This fitting lines a pumping hole in a glass pressure sphere and takes the screw plug that closes it. Outside is sea water at 10.1 MPa, inside a slight vacuum.

Take the ground flat on the glass as z = 0, outward positive. The flat is 37 mm across, with a 6.4 mm hole through 6 mm of glass. Inside follow a 1.5 mm washer, a disc spring 0.82 mm high that pulls with 500 N, and an M6 nut 5.2 mm high.

The plug has a head of 5.46 mm diameter, 3.8 mm high. A 4 x 1 mm O-ring sits on a 4 mm root, 0.7 to 2.2 mm above the head's seat. Below hangs an M3 stud, 8 mm long, with an air flat along its last 5 mm. Ten turns must free the O-ring and leave the stud in its thread.

A pump adapter has to seal round the plug. With the plug shut, nothing may stand above z = 7, as a cover that dents in a knock lies beyond. We build 40 a year.

Sea water and fine threads call for stainless 316, turned from bar and passivated; the face groove is milled.

The plug's well is 5.5 mm H8, which squeezes its O-ring by 25%. It is 4.8 mm deep in a boss 6.5 mm high, so the O-ring lies at z = 2.4 to 3.9. There the 2.5 mm base and its 1 mm blend back the boss's 0.75 mm wall. Ten turns lift the O-ring's groove to 7.4, out of the boss, with 3 mm of stud still in the thread. A 2.5 mm bore leads on inward.

The base is 18 mm across. A groove 1.15 mm deep in its underside squeezes a 1.5 mm O-ring by 23% on the glass. On top, a flat ring from 9 to 15.6 mm is left for the adapter. The M6 stem is 16 mm long, for 13.5 mm of glass, washer, spring and nut.

The part in build123d (millimetres):

```python
"""Port body. z = 0 seats on the glass."""

from build123d import *

PORT_BASE_D, PORT_BASE, PORT_BASE_FILLET = 18, 2.5, 1.2
PORT_BOSS_D, PORT_HEIGHT, PORT_RIM, PORT_BLEND = 7, 6.5, 0.2, 1  # 4.9 clear of the cover
PORT_STEM_D = 6
PORT_STEM = 16
PORT_GROOVE = (15.6, 2, 1.15)
CAP_WELL_D, CAP_WELL = 5.5, 4.8  # bored H8 for the cap's O-ring; its depth
PORT_TAPPED = 14  # from the top of the boss
M3 = 3
M3_CORE = 2.5
EDGE = 0.3  # broken edges and lead-ins
ON_BASE = (Align.CENTER, Align.CENTER, Align.MIN)
HANGING = (Align.CENTER, Align.CENTER, Align.MAX)


def half_section(*points):
    """A profile of (radius, z) corners, to be revolved about z."""
    with BuildSketch(Plane.XZ) as section:
        with BuildLine():
            Polyline(*points, close=True)
        make_face()
    return section.sketch


def seal_groove(d, width, depth):
    return half_section((d / 2 - width, 0), (d / 2, 0), (d / 2, depth), (d / 2 - width, depth))


with BuildPart() as port:
    Cylinder(PORT_BASE_D / 2, PORT_BASE, align=ON_BASE)
    fillet(port.edges().sort_by(Axis.Z)[-1], PORT_BASE_FILLET)
    Cylinder(PORT_BOSS_D / 2, PORT_HEIGHT, align=ON_BASE)
    fillet(port.edges().filter_by_position(Axis.Z, PORT_BASE - 0.1, PORT_BASE + 0.1).sort_by(SortBy.LENGTH)[0], PORT_BLEND)
    chamfer(port.edges().sort_by(Axis.Z)[-1], PORT_RIM)
    Cylinder(PORT_STEM_D / 2, PORT_STEM, align=HANGING)
    chamfer(port.edges().sort_by(Axis.Z)[0], 2 * EDGE)
    revolve(seal_groove(*PORT_GROOVE), Axis.Z, mode=Mode.SUBTRACT)
    with Locations((0, 0, PORT_HEIGHT)):  # the cap's well with its lead-in, the thread, and the air way
        CounterSinkHole(CAP_WELL_D / 2, CAP_WELL_D / 2 + EDGE, CAP_WELL, 90)
        CounterBoreHole(M3_CORE / 2, M3 / 2, PORT_TAPPED)

result = port.part
```
